A fitter reaches a cable clip and an earth screw through a window in the back of a robot's hollow lower arm. The window needs a lid.

Requirements, from the window's centre:
- Window 48 mm across the arm and 72 mm along it, corners 8 mm.
- Flat machined seat round it, with four M4 threads 14 mm deep, 68 mm apart across and 80 mm along.
- Keeps weld spatter and dust off the cables.
- Comes off with one hand tool, perhaps once a year.
- Carries no load. The arm swings, so nothing may rattle.
- 400 a year.

Nothing here asks for more than a flat plate. Steel stands up to spatter, and laser-cut DC01 costs little at this size.

The plate measures 84 × 96 mm. That puts 8 mm of metal outside every screw centre and covers the window by 18 mm at each side and 12 mm at each end. With 2 mm of thickness and a screw near each corner it lies tight on the machined seat, so it can't rattle.

The 4.5 mm holes give the M4 screws 0.25 mm of play all round, enough for a cut plate on drilled threads. Corners are rounded to 4 mm. There are no folds, so either face can go outwards.

The model, in CadQuery:

```python
"""Arm cover.

X runs across the arm and Y along it, from the shoulder's axis: the window's centre is at X = 0, Y = 318. Z = 0 is the outer face, and Z runs into the arm.
"""

import cadquery as cq


def corners_of(length, width, centre=(0, 0)):
    """The four corners of a rectangle."""
    return [(centre[0] + i * length / 2, centre[1] + j * width / 2) for i, j in ((1, 1), (-1, 1), (-1, -1), (1, -1))]


CLEAR = {3: 3.4, 4: 4.5, 5: 5.5, 6: 6.6, 8: 9.0, 10: 11.0, 12: 13.5, 16: 18.0}
ARM_PANEL = (-16, (-42, 42), (270, 366))  # the lid's outer face, its limits across the arm, its limits along it
ARM_COVER_T = 2
ARM_WINDOW_AT = (0, sum(ARM_PANEL[2]) / 2)
ARM_COVER_SCREWS = corners_of(68, 80, ARM_WINDOW_AT)

_, (right, left), (low, high) = ARM_PANEL

result = (
    cq.Workplane("XY")
    .center(*ARM_WINDOW_AT)
    .rect(left - right, high - low)
    .extrude(ARM_COVER_T)
    .edges("|Z")
    .fillet(4)
    .cut(cq.Workplane("XY").pushPoints(ARM_COVER_SCREWS).circle(CLEAR[4] / 2).extrude(ARM_COVER_T))
)
```
